Two of these hang a battery tube, 60.3 mm in diameter, under the plastic deck of an underwater vehicle. The tube's axis is 31.5 mm below the deck, and M4 threads in the deck lie 38 mm to each side of it. Another tube, 88.9 mm in diameter, runs parallel, 50 mm inboard and 62.5 mm below. Each part carries up to 20 N when the vehicle is jerked from the water. For service the tube must be freed to slide lengthwise, and the part must come away with its inboard screw still in the deck. Sixty a year, for sea water.

I need a clamp that grips by closing, so the ring is slit on its outboard side. One M4 screw passes through both halves of the ear there and on into the deck. It hangs the collar and draws the 1.5 mm slit shut in one go; slackened, it frees the tube, which has 0.1 mm of play.

The inboard side is a foot only 6 mm thick with an open 4.5 mm slot, so it slides off a screw that is merely slackened.

The wall is 3 mm. Its outside radius of 33.2 mm stays 2.4 mm clear of the neighbouring tube, whose surface is 35.6 mm from this axis. Above the tube, the flat seat cuts the wall down to 1.3 mm, where the deck backs it.

A width of 9 mm is plenty for 20 N. Sintered PA12 doesn't corrode, bends enough to close, and needs no mould for 60 pieces.

CAD program (CadQuery, mm):

```python
"""Battery collar."""

import cadquery as cq

CLEAR = {2: 2.4, 2.5: 2.9, 3: 3.4, 4: 4.5, 5: 5.5}
PLATE = 10
DECK_Z = 240
DECK_UNDER = DECK_Z - PLATE / 2
BATTERY_AT = (-50, -81.5, 203.5)
BATTERY_D = 60.325
BATTERY_CLAMP_W = 9
BATTERY_CLAMP_X = 38
COLLAR_FOOT = 6
CLAMP_WALL, CLAMP_EAR, CLAMP_GAP, CLAMP_PLAY = 3, 6.5, 1.5, 0.1

d = BATTERY_D
width = BATTERY_CLAMP_W
screw_x = BATTERY_CLAMP_X
height = DECK_UNDER - BATTERY_AT[2]
foot = COLLAR_FOOT

ring = cq.Workplane("XZ").circle(d / 2 + CLAMP_WALL).extrude(width / 2, both=True)
above = (
    cq.Workplane("XZ")
    .center(0, height + CLAMP_WALL / 2)
    .rect(d, CLAMP_WALL)
    .extrude(width, both=True)
)
battery = cq.Workplane("XZ").circle((d + CLAMP_PLAY) / 2).extrude(width, both=True)
gap = cq.Workplane("XZ").center(d / 2, 0).rect(d, CLAMP_GAP).extrude(width, both=True)
screw = (
    cq.Workplane("XY", origin=(screw_x, 0, height))
    .circle(CLEAR[4] / 2)
    .extrude(-(height + CLAMP_EAR))
)
slot = (
    cq.Workplane("XY", origin=(-screw_x - 5, 0, height))
    .slot2D(10 + CLEAR[4], CLEAR[4])
    .extrude(-foot)
)

collar = (
    cq.Workplane("XZ")
    .polyline([
        (10 - screw_x, -CLAMP_EAR),
        (screw_x + 5, -CLAMP_EAR),
        (screw_x + 5, height),
        (-screw_x - 5, height),
        (-screw_x - 5, height - foot),
        (10 - screw_x, height - foot),
    ])
    .close()
    .extrude(width / 2, both=True)
    .union(ring)
    .cut(above)
    .cut(battery)
    .cut(gap)
    .cut(screw)
    .cut(slot)
)

result = collar
```
